This plate ties together the four posts of a robot cabinet and carries its deck, loaded with 500 N. Datum: the cabinet's middle, y toward the nose.

- Posts: 40 mm square, M8 thread in each end, at (±250, -300) and (±250, 236).
- Deck: lies on top, with M5 screws at (±272, -400), (±272, -90), (±272, 180), (±130, 405) and (0, 427).
- Rim: 2 mm aluminium, stitch-welded to the plate from below, all round except behind the sockets. Its inside lies at x = ±296, y = -496 and y = 438, with corner radii of 86 at the rear and 226 at the nose.
- The arm's foot, 150 mm across, is lowered through at (0, 339).
- Sockets in the rear rim stand at plate height from x = -166 to 162, and reach in to y = -445 with their leads.
- Electronics below need wiring and service from above.

60 a year.

One flat plate can do all of this, so it is cut by laser from 6 mm 5052, an aluminium that welds well to the rim. Its outline follows the rim's inside.

Three openings answer the neighbours. At the rear, one 360 mm wide runs in to y = -435 and clears the sockets. In the middle, 430 x 540 mm opens the electronics and still leaves 15 mm of plate inside each post. At the nose, a 154 mm hole passes the foot with 2 mm all round.

What remains is a frame with 81 mm wide sides, held at the posts. The deck lies on it all round the middle opening.

The thickness suits the screws. An M8 countersink is 4.7 mm deep and leaves 1.3 mm below it, with its head under the surface so that the deck lies flat. The nine M5 threads get 7.5 turns in solid plate, so the deck needs no nuts that would be out of reach once it is on.

The model, in FreeCAD:

```python
"""Crown plate. Ties the posts together and carries rim and deck."""

import FreeCAD as App
import Part
from FreeCAD import Vector

CLEAR = {2.5: 2.9, 3: 3.4, 4: 4.5, 5: 5.5, 6: 6.6, 8: 9}
SINK_HEAD = 2.24  # ISO 10642, times the thread
SUNK = 0.25  # countersunk heads lie this far under the surface
LENGTH, WIDTH, DECK_Z = 1000, 600, 800
END_Y = -LENGTH / 2
SIDE_X = WIDTH / 2
CORNER_R, NOSE_R = 90, 230
DECK_NOSE_Y, DECK_T = 442, 8
SEAM_Y = 256
SKIN = 2
PANEL_X = (170, 206)
CROWN_T = 6
CROWN_Z = DECK_Z - DECK_T - CROWN_T
DECK_SCREWS = [(x, y) for x in (-272, 272) for y in (-400, -90, 180)]
NOSE_DECK_SCREWS = [(-130, 405), (0, 427), (130, 405)]
BAR = 40
POST_X, POST_Y = 250, (-300, SEAM_Y - BAR / 2)
ARM_Y = 339
FOOT_D = 150

DOWN = Vector(0, 0, -1)


def tapped(places, d, depth):
    return [Part.makeCylinder(d / 2, depth, Vector(*p), DOWN) for p in places]


def countersunk(places, d, depth):
    r = CLEAR[d] / 2
    head_r = SINK_HEAD * d / 2 + SUNK
    tools = []
    for p in places:
        hole = Part.makeCylinder(r, depth, Vector(*p), DOWN)
        sink = Part.makeCone(head_r, r, head_r - r, Vector(*p), DOWN)
        tools.append(hole.fuse(sink))
    return tools


def upright_edges(shape):
    return [e for e in shape.Edges if e.BoundBox.XLength < 0.01 and e.BoundBox.YLength < 0.01]


def rounded_box(x, y, length, width, r):
    """Crown-thick block centred on x, y, with rounded upright edges."""
    box = Part.makeBox(length, width, CROWN_T, Vector(x - length / 2, y - width / 2, CROWN_Z))
    return box.makeFillet(r, upright_edges(box))


def plan(inset, tip, z, height):
    """The cabinet's outline, as a plate."""
    x = SIDE_X - inset
    y = END_Y + inset
    plate = Part.makeBox(2 * x, tip - inset - y, height, Vector(-x, y, z))
    plate = plate.makeFillet(CORNER_R - inset, [e for e in upright_edges(plate) if e.CenterOfMass.y < y + 1])
    return plate.makeFillet(NOSE_R - inset, [e for e in upright_edges(plate) if e.CenterOfMass.y > tip - inset - 1])


POSTS = [(x, y) for y in POST_Y for x in (POST_X, -POST_X)]

top = CROWN_Z + CROWN_T
part = plan(2 * SKIN, DECK_NOSE_Y, CROWN_Z, CROWN_T)
openings = [
    rounded_box(0, END_Y, 2 * PANEL_X[0] + 20, 130, 10),  # room behind the sockets
    rounded_box(0, -90, 2 * POST_X - 70, 540, 40),
    Part.makeCylinder(FOOT_D / 2 + 2, CROWN_T, Vector(0, ARM_Y, CROWN_Z)),
]
part = part.cut(openings)
part = part.cut(countersunk([(x, y, top) for x, y in POSTS], 8, CROWN_T))
part = part.cut(tapped([(x, y, top) for x, y in DECK_SCREWS + NOSE_DECK_SCREWS], 5, CROWN_T))

result = part.removeSplitter()
Part.show(result)
```
